- The right-hand load-bearing wall of a robot's torso.
- Datum: x from the centre plane, y backward from the wheel axis, z from the floor. Outer face at x = -100.
- Base: z = 252; M6 at x = -82, y = ±20, ±60.
- Top plate: underside z = 847; M4 at x = -83, y = 0, ±105.
- Shoulder drive at y = 10, z = 482: 75 mm body, eight M4 on 82 mm, one dowel. Its ring and a tube clamp the wall.
- At x = -83, front (y = -184): bracing plate, M4 at z = 440, 745; covers, M4 at 365, 560, 624, 800, tightened from behind. Rear (y = 150): plate likewise; covers, M4 at 385, 582, 650, 780; buffers, M6 at 410, 690.
- Side covers, M4 (y, z): (±45, 290), (-37 and 57, 435 and 529), (10, 780), (-26 and 46, 717), (-140 and -100, 760).
- Waist brace: M4 at y = 65, z = 277, 333.
- 400 N from above; 120 N m from the shoulder.
- 30 a year.

Nearly everything in the torso fastens to this wall from five directions. A 3 mm sheet of 5052-H32 with a flange on each edge offers all those faces in one piece. Laser and press brake need no tool of its own for 30 a year, and this alloy bends without cracking at the 4 mm inside radius.

The flanges are 30 mm wide, so screws at x = -83 sit well inside them. Just above the foot the wall is narrowest, 152 mm: 120 N m give 120,000 / (3 × 152² / 6) = 10 MPa. Eight windows therefore lighten the web and let cables through.

The shoulder's screws and dowel pass in notches open to the 75.5 mm bore, since closed screw holes would leave only 1 mm of sheet beside it. The notches are 4.5 mm wide, which gives an M4 screw 0.25 mm to each side. Side and rear covers, bracing plates and buffers get holes for clinch nuts, since 3 mm is thin for threads. Four 9.5 mm holes in the rear flange let a long driver reach the front covers' screws.

The part in CadQuery (millimetres):

```python
"""Right side frame."""

from math import cos, radians, sin
import cadquery as cq

TOP_Z = 850
SHOULDER_Y, SHOULDER_Z = 10, 482
PITCH_X = 130
CLEAR = {4: 4.5, 6: 6.6}
CLINCH_HOLE = {4: 5.4, 6: 8.7}
LARGE_MOUNT_PCD, LARGE_BODY = 82, 75
JOINT_SCREWS = 8
SEAT_AT = 30
POD_Z = 738
FRAME_T, FRAME_X, FRAME_FRONT, FRAME_BACK, FLANGE_W, FLANGE_X = 3, PITCH_X - SEAT_AT, -184, 150, 30, 83
BRIDGE_Z = 252
LOAD_T = 3
PANEL_WELLS = [(SHOULDER_Y + y, SHOULDER_Z + z) for y in (-47, 47) for z in (-47, 47)]
WAIST_WELLS = [(-45, 290), (45, 290)]
POD_WELLS = [(SHOULDER_Y + 42 * cos(radians(a)), POD_Z + 42 * sin(radians(a))) for a in (90, 210, 330)]
CROWN_WELLS = [(-140, 760), (-100, 760)]
CHEST_SCREWS = [(FLANGE_X, z) for z in (365, 560)]
BEZEL_SCREWS = [(FLANGE_X, z) for z in (624, 800)]
DRIVER_WAY = 9.5  # holes at the back, through which a long driver reaches these two
BACK_WELLS = [(FLANGE_X, z) for z in (385, 582)]
NAPE_WELLS = [(FLANGE_X, 650), (FLANGE_X, 780)]
STOP_AT = (0, 690)
UPPER_BUFFERS, LOWER_BUFFERS = ([(FLANGE_X, z)] for z in (STOP_AT[1], 410))
BRACE_SCREWS = [(65, 277), (65, 333)]
WAIST_SCREWS = [(82, y) for y in (-60, -20, 20, 60)]
STUD_SCREWS = [(FLANGE_X, y) for y in (-105, 105)]
LOAD_SCREWS = [*STUD_SCREWS, (FLANGE_X, 0)]
PANEL_SCREWS = [(FLANGE_X, z) for z in (440, 745)]


def front(y):
    """Workplane seen from the front: (x, z), looking along +y; it extrudes forward."""
    return cq.Workplane("XZ", origin=(0, y, 0))


def side(x):
    """Workplane seen from the left: (y, z); it extrudes outward."""
    return cq.Workplane("YZ", origin=(x, 0, 0))


def level(z):
    return cq.Workplane("XY", origin=(0, 0, z))


def holes(plane, spots, d, depth):
    """Cutters for holes into the face that lies in this plane."""
    return plane.pushPoints(spots).circle(d / 2).extrude(-depth)


bend = 2 * FRAME_T + 3
top = TOP_Z - LOAD_T


def folded(plane, edge, way, length):
    """A flange bent square from the web, with the shop's radius; way points from its outer face to the web."""
    radius = FRAME_T + 1
    outer = radius + FRAME_T
    lip = FRAME_X - FLANGE_W
    return (
        plane.moveTo(FRAME_X, edge + way * bend)
        .lineTo(FRAME_X, edge + way * outer)
        .tangentArcPoint((FRAME_X - outer, edge), relative=False)
        .lineTo(lip, edge)
        .lineTo(lip, edge + way * FRAME_T)
        .lineTo(FRAME_X - outer, edge + way * FRAME_T)
        .tangentArcPoint((FRAME_X - FRAME_T, edge + way * outer), relative=False)
        .lineTo(FRAME_X - FRAME_T, edge + way * bend)
        .close()
        .extrude(length)
    )


windows = [
    [(-160, 365), (-80, 365), (-80, 600), (-160, 600)],
    [(-55, 365), (75, 365), (75, 410), (-55, 410)],
    [(-55, 555), (75, 555), (75, 690), (-55, 690)],
    [(95, 365), (128, 365), (128, 690), (95, 690)],
    [(-160, 625), (-80, 625), (-80, 738), (-160, 738)],
    [(-160, 782), (-15, 782), (-15, 822), (-160, 822)],
    [(70, 712), (128, 712), (128, 822), (35, 822), (35, 760)],
    [(-75, 317), (42, 317), (42, 335), (-75, 335)],
]

frame = (
    side(FRAME_X)
    .polyline([
        (-76, BRIDGE_Z + bend), (76, BRIDGE_Z + bend),
        (FRAME_BACK - bend, 340), (FRAME_BACK - bend, 820),
        (120, top - bend), (-150, top - bend),
        (FRAME_FRONT + bend, 820), (FRAME_FRONT + bend, 340),
    ])
    .close()
    .extrude(-FRAME_T)
    .union(folded(front(76), BRIDGE_Z, 1, 152))
    .union(folded(front(120), top, -1, 270))
    .union(folded(level(340), FRAME_FRONT, 1, 480))
    .union(folded(level(340), FRAME_BACK, -1, 480))
)

for window in windows:
    frame = frame.cut(side(FRAME_X).polyline(window).close().extrude(-FRAME_T).edges("|X").fillet(8))

# the sheet is clamped between module and tube; their screws and dowel pass through open notches
shoulder = cq.Workplane("YZ", origin=(FRAME_X, SHOULDER_Y, SHOULDER_Z))
notch = (CLEAR[4] + 0.1 * LARGE_MOUNT_PCD, CLEAR[4])
notch_at = 0.9 * LARGE_MOUNT_PCD / 2
frame = (
    frame.cut(shoulder.circle((LARGE_BODY + 0.5) / 2).extrude(-FRAME_T))
    .cut(shoulder.polarArray(notch_at, 22.5, 360, JOINT_SCREWS).slot2D(*notch).extrude(-FRAME_T))
    .cut(shoulder.pushPoints([(-notch_at, 0)]).slot2D(*notch).extrude(-FRAME_T))
)

frame = (
    frame.cut(holes(side(FRAME_X), [(SHOULDER_Y, POD_Z)], 56, FRAME_T))
    .cut(holes(side(FRAME_X), BRACE_SCREWS, CLEAR[4], FRAME_T))
    .cut(holes(side(FRAME_X), PANEL_WELLS + WAIST_WELLS + POD_WELLS + CROWN_WELLS, CLINCH_HOLE[4], FRAME_T))
    .cut(holes(level(BRIDGE_Z + FRAME_T), WAIST_SCREWS, CLEAR[6], FRAME_T))
    .cut(holes(level(top), LOAD_SCREWS, CLINCH_HOLE[4], FRAME_T))
    .cut(holes(front(FRAME_FRONT), CHEST_SCREWS + BEZEL_SCREWS, CLEAR[4], FRAME_T))
    .cut(holes(front(FRAME_FRONT), PANEL_SCREWS, CLINCH_HOLE[4], FRAME_T))
    .cut(holes(front(FRAME_BACK - FRAME_T), PANEL_SCREWS + BACK_WELLS + NAPE_WELLS, CLINCH_HOLE[4], FRAME_T))
    .cut(holes(front(FRAME_BACK - FRAME_T), UPPER_BUFFERS + LOWER_BUFFERS, CLINCH_HOLE[6], FRAME_T))
    .cut(holes(front(FRAME_BACK - FRAME_T), CHEST_SCREWS + BEZEL_SCREWS, DRIVER_WAY, FRAME_T))
)

result = frame.mirror("YZ")
```
